When a turntable swings in, its rim pushes a light sprung arm aside. A free-running wheel on that arm must take the contact, quietly and without marking the rim. Zero is the underside of the wheel's bearing.

- Bearing: 8 × 16 × 5 mm, on a fixed pin whose end reaches 5.7 mm. The pin is 10 mm across below the bearing.
- Turntable: anodised aluminium, 235 mm across; rim from 2.5 to 16.5 mm. In contact the two axes are 134 mm apart.
- Racks overhang the rim from 16.5 mm upward.
- The arm's boss ends at −3.5 mm.
- Contact force up to 8 N; rim speed up to 0.25 m/s.
- Drips of buffer and lye come from above, at 4 to 40 °C.
- One per machine, 1,000 machines a year.

The axes fix the diameter: 2 × (134 − 117.5) = 33 mm. At 8 N strength doesn't matter, but noise, marks and drips do. Acetal runs quietly on anodised aluminium, bears the liquids as copolymer (lye attacks the homopolymer) and is turned from rod, with tread and bearing seat in one chucking so that they run true.

The wheel spans −2 to 14.5 mm, which leaves 1.5 mm over the boss and 2 mm under a rack. Its edges are rounded by 4 mm, so it can't catch the rim, and the flat tread between them still meets the rim over about 7.5 mm.

The top is closed, 6.5 mm thick, and keeps drips off the bearing. A 13 mm recess under it clears the pin's end. The bearing is pressed in from below, 0.08 mm tight, past a lip of 15.6 mm that springs back under it. The lip's chamfered mouth leads the bearing in.

CAD program (FreeCAD, mm):

```python
"""Roller. Its bearing is pressed in behind a lip.
z = 0 is the wheel's underside, 2 mm below the bearing's; the heights named *_Z count from the machine's bench."""

import FreeCAD as App
import Part
from FreeCAD import Vector

B688 = (8, 16, 5, 10.6)
ROLLER_D, ROLLER_Z, ROLLER_TOP_Z, ROLLER_EDGE = 33, 171, 187.5, 4
ROLLER_BEARING_Z = 173
ROLLER_ROOM = (13, 10)
ROLLER_LIP = 15.6


def bore(diameter, bottom, top):
    """A cylinder about Z between two heights above the bench."""
    return Part.makeCylinder(diameter / 2, top - bottom, Vector(0, 0, bottom - ROLLER_Z))


top, seat, (room, deep) = ROLLER_BEARING_Z + B688[2], B688[1] - 0.08, ROLLER_ROOM

roller = bore(ROLLER_D, ROLLER_Z, ROLLER_TOP_Z)
rims = [e for e in roller.Edges if isinstance(e.Curve, Part.Circle)]
roller = roller.makeFillet(ROLLER_EDGE, rims)

roller = roller.cut(bore(room, ROLLER_Z, ROLLER_Z + deep))
roller = roller.cut(bore(ROLLER_LIP, ROLLER_Z, ROLLER_BEARING_Z))
roller = roller.cut(bore(seat, ROLLER_BEARING_Z, top))
# lead-in below the lip
roller = roller.cut(Part.makeCone((B688[1] + 0.6) / 2, ROLLER_LIP / 2, 1))

result = roller.removeSplitter()
Part.show(result)
```
